Ten a year: the member that stiffens each end of a robot's lid.

The lid is a 1.5 mm steel deck, 948 mm long and 528 mm wide. Along both long edges, on top of the deck, stand 30 mm square steel tubes with their outer faces flush with the deck's edges. Their ends are cut at 45° and reach the deck's corners. Your member closes the frame at front and rear, and everything is welded and painted.

Two latch ears are welded to its outer face, 195 mm to either side of the lid's centre line. Each holds a bolt 14 mm outside that face. When the arm reaches out, an ear may be pulled downward with 500 N. The rear member also carries a camera mast, 30 mm square and about 3 kg with its load, 70 mm left of the centre line; the mast's sloping stay, a 10 mm rod, is welded to the outer face below it, at mid-height. Rain stands against the frame until it drains.

The latches twist this member as well as bend it, and the twist decides the kind of section. The bolt pulls 14 + 15 = 29 mm from the middle of a 30 mm section, so 500 N gives 14.5 Nm.

A closed tube with a 1.5 mm wall takes that at 14,500 / (2 × 28.5² × 1.5) = 6 MPa. An angle of the same size and wall would see over 300 MPa if it stood alone, without the deck's help. So I use square tube, 30 × 30 × 1.5 mm, in mild steel that welds to deck and side tubes.

It is sawn from stock with a 45° mitre at each end: 528 mm over the long face and 468 mm over the short one. The mitres meet those of the side tubes, so the corners close without caps and no open end is left to fill with water. The top is as wide as the mast, but its edges are rounded to 2.25 mm, which leaves 25.5 mm flat. The mast's side walls stand on the flat; its front and rear walls stand over the roundings, and the weld there has to fill a gap that opens to 2.25 mm at the outside.

The part in build123d (millimetres):

```python
"""Short tube."""

from build123d import *

HULL_W = 530
ANGLE = 30
ANGLE_T = 2
LID_W = HULL_W - 2
TUBE = 30
TUBE_T = 1.5
length = LID_W - TUBE
square = True
mitred = True

with BuildPart() as piece:
    with BuildSketch(Plane.YZ):
        if square:
            RectangleRounded(TUBE, TUBE, 1.5 * TUBE_T)
            RectangleRounded(TUBE - 2 * TUBE_T, TUBE - 2 * TUBE_T, 0.5 * TUBE_T, mode=Mode.SUBTRACT)
        else:
            Polygon((0, 0), (ANGLE, 0), (ANGLE, ANGLE_T), (ANGLE_T, ANGLE_T), (ANGLE_T, ANGLE), (0, ANGLE), align=None)
    extrude(amount=length / 2 + mitred * TUBE, both=True)
    for end in (-1, 1) * mitred:
        split(bisect_by=Plane((end * length / 2, 0, 0), z_dir=(-end, -1, 0)))

result = piece.part
```
